- Closes the outer side of a camera fork's cheek. The same cover serves left and right: 400 a year.
- Datum: tilt axis, on the cheek's outer face. The cheek reaches from 87 mm behind to 43 mm ahead and is 54 mm wide, with its front corners cut off by 12 mm at 45°.
- Under the left cover runs a belt drive: 69 mm behind to 12 mm ahead, 24 mm wide, 7.5 mm high.
- Under the right one lies a circuit board, 50 to 10 mm behind and 29 mm wide, and a bracket that reaches 14.5 mm ahead. With their leads they stand up to 7.5 mm high.
- The cheek holds a sealing cord round an area from 75 mm behind to 18 mm ahead, 30 mm wide; the cord runs 2.3 mm outside it.
- M3 screws at 80 and 10 mm behind and 21 mm ahead, 22.8 mm above and below the axis.
- 1 bar inside, sewage and knocks outside. Height over the cheek: 12 mm at most.

One cover for both sides means one cavity that suits both contents. It is 93 × 30 mm and 8 mm deep: 0.5 mm over the belt drive's highest point, and 0.5 mm beside the board. The flat rim round it presses on the cord.

I mill it from 10 mm of 6061 and anodise it. That leaves a 2 mm roof, which at 1 bar over a 30 mm span sees about 11 MPa. A bent sheet lid would be lighter, but wouldn't give a flat sealing rim with this much depth.

Six M3 screws stand outside the cord, so their holes need no seals. Their heads sit in 6.2 mm counterbores, with 3.5 mm of metal under them. A 4.5 mm chamfer runs along the long edges and round the nose, to let knocks glance off; the rear edge stays square. The heads' outer edges lie 0.3 mm below its slope. An 8 mm chamfer would cut the counterbores open and leave the heads 2.2 mm proud, where knocks catch them. Three short slots are milled into the nose, where the cover is solid.

The model, in FreeCAD:

```python
"""Cheek cover."""

import FreeCAD as App
import Part
from FreeCAD import Vector

CLEAR = {2: 2.4, 2.5: 2.9, 3: 3.4, 4: 4.5, 5: 5.5}
TILT_X = 291
FORK_REAR = 204
FORK_NOSE = 334
CHEEK_Z = 27
CHEEK_NOSE = 12
CHEEK_COVER_T = 10
CHEEK_CHAMFER = 4.5  # keeps the screws' heads below the slope
CHEEK_SCREWS = (211, 281, 312)
CHEEK_SCREW_Z = 22.8
UP = Vector(0, 0, 1)
SIDES = (1, -1)  # above and below the tilt axis


def grid(w, h, x=0, y=0):
    """The corners of a rectangle, anticlockwise."""
    return [(x - w / 2, y - h / 2), (x + w / 2, y - h / 2), (x + w / 2, y + h / 2), (x - w / 2, y + h / 2)]


def span(x0, x1, half):
    return grid(x1 - x0, 2 * half, (x0 + x1) / 2)


def pad(points, z, height):
    """Prism on a polygon, upward from z."""
    corners = [Vector(x, y, z) for x, y in points]
    return Part.Face(Part.makePolygon(corners + corners[:1])).extrude(UP * height)


def rounded(points, radius, z, height):
    """Prism on a polygon with round corners."""
    solid = pad(points, z, height)
    upright = [e for e in solid.Edges if abs(e.CenterOfMass.z - (z + height / 2)) < 0.01]
    return solid.makeFillet(radius, upright)


def slot(length, width, x, y, z, height):
    """Round-ended slot along X, centred on x, y and upward from z."""
    r = width / 2
    x0, x1 = x - length / 2, x + length / 2
    a, b = Vector(x0 + r, y - r, z), Vector(x1 - r, y - r, z)
    c, d = Vector(x1 - r, y + r, z), Vector(x0 + r, y + r, z)
    wire = Part.Wire([
        Part.LineSegment(a, b).toShape(),
        Part.Arc(b, Vector(x1, y, z), c).toShape(),
        Part.LineSegment(c, d).toShape(),
        Part.Arc(d, Vector(x0, y, z), a).toShape(),
    ])
    return Part.Face(wire).extrude(UP * height)


def drill(shape, points, out, d, depth):
    """Holes into a face whose outward normal is out."""
    return shape.cut([Part.makeCylinder(d / 2, depth, Vector(*p), -out) for p in points])


BELT_ROOM = span(216 - TILT_X, 18, 15)


def cheek_sketch():
    rear, nose = FORK_REAR - TILT_X, FORK_NOSE - TILT_X
    return [
        (rear, -CHEEK_Z),
        (nose - CHEEK_NOSE, -CHEEK_Z),
        (nose, -CHEEK_Z + CHEEK_NOSE),
        (nose, CHEEK_Z - CHEEK_NOSE),
        (nose - CHEEK_NOSE, CHEEK_Z),
        (rear, CHEEK_Z),
    ]


def cheek_row(xs, z):
    return [(x - TILT_X, k * CHEEK_SCREW_Z, z) for x in xs for k in SIDES]


rear, nose = FORK_REAR - TILT_X, FORK_NOSE - TILT_X
part = pad(cheek_sketch(), 0, CHEEK_COVER_T)

# all the top edges but the rear one
sloped = [
    e for e in part.Edges
    if e.CenterOfMass.z > CHEEK_COVER_T - 0.01 and e.CenterOfMass.x > rear + 0.01
]
part = part.makeChamfer(CHEEK_CHAMFER, sloped)

part = part.cut([slot(20, 3.5, nose, z, CHEEK_COVER_T - 6, 6) for z in (-9, 0, 9)])
part = part.cut(rounded(BELT_ROOM, 10, 0, CHEEK_COVER_T - 2))
part = drill(part, cheek_row(CHEEK_SCREWS, CHEEK_COVER_T), UP, CLEAR[3], CHEEK_COVER_T)
part = drill(part, cheek_row(CHEEK_SCREWS, CHEEK_COVER_T), UP, 6.2, CHEEK_COVER_T - 3.5)

result = part
Part.show(result)
```
